One fingertip on this push-piece frees a centrifuge lid by pressing down a sprung latch arm 6 mm wide; take the arm's top at rest as height zero. The arm pushes back with 4 to 6 N over a 2.4 mm stroke, which ends on two fixed stops beside the arm, from 3.4 mm off centre outward, in a guide pocket 10.05 × 1.85 mm. Above, the piece comes up from below through a round guide, 11.6 mm wide at height 17 and 11.3 mm at height 29, in a sloping ledge about 25 mm high; a slot of 15 × 3.5 mm under the guide ends at height 20 and must stop it from rising out. Hard presses reach 50 N, hands may be gloved and wet with alcohol, and 10,000 are made a year.

The finger is 30 mm above the arm, so one moulding spans the gap: a round head for the guide and a flat blade for the pocket. ABS is stiff enough and takes the wiping.

The head is 11 mm in diameter and tops out at height 30, about 5 mm above the ledge, so it stays proud after a 2.4 mm stroke. It is hollow, with 1.5 mm walls and a 2 mm top, to limit sink marks. The blade is 2.1 mm thick where it meets the top, so a faint sink line may still show across the head; this touches only its looks. Two lugs at its foot, 14.4 mm across and 2 mm high, meet the end of the slot at height 20 and keep the piece in.

The blade is 9.8 × 1.6 mm at its tip, which leaves 0.25 mm in the pocket and keeps the head from turning. It is wider than the arm, so at full stroke its corners land on the stops. A 50 N press then gives about 50 / (2 × 1.5 × 1.6) = 10 MPa there. Everything draws straight out of the mould.

The model, in CadQuery:

```python
"""Button. Z = 38 is the top of the latch arm at rest, the brief's height zero."""

import math

import cadquery as cq

WALL = 2
BUTTON_D = 11
BUTTON_Z = 68
BUTTON_FOOT_Z = 56
LUG_W = 3
LUG_H = 2
LUG_SPAN = 14.4
BLADE_W = 9.8
BLADE_T = 1.6
PIVOT_Z = 38

button = (
    cq.Workplane("XZ")
    .polyline([
        (0, BUTTON_FOOT_Z),
        (BUTTON_D / 2, BUTTON_FOOT_Z),
        (BUTTON_D / 2 - 0.12, BUTTON_Z),
        (0, BUTTON_Z),
    ])
    .close()
    .revolve(360, (0, 0), (0, 1))
    .faces(">Z").edges().fillet(0.6)
)

lugs = cq.Workplane("XY", origin=(0, 0, BUTTON_FOOT_Z)).box(
    LUG_SPAN, LUG_W, LUG_H, centered=(True, True, False)
)

cavity = (
    cq.Workplane("XZ")
    .polyline([
        (0, BUTTON_FOOT_Z),
        (BUTTON_D / 2 - 1.5, BUTTON_FOOT_Z),
        (BUTTON_D / 2 - 1.62, BUTTON_Z - WALL),
        (0, BUTTON_Z - WALL),
    ])
    .close()
    .revolve(360, (0, 0), (0, 1))
)

# the blade presses the latch arm and runs in the guide pocket
blade_h = BUTTON_Z - WALL - PIVOT_Z
flare = 2 * blade_h * math.tan(math.radians(0.55))
blade = (
    cq.Workplane("XY", origin=(0, 0, PIVOT_Z))
    .rect(BLADE_W, BLADE_T)
    .workplane(offset=blade_h)
    .rect(BLADE_W + flare, BLADE_T + flare)
    .loft(ruled=True)
)

result = button.union(lugs).cut(cavity).union(blade)
```
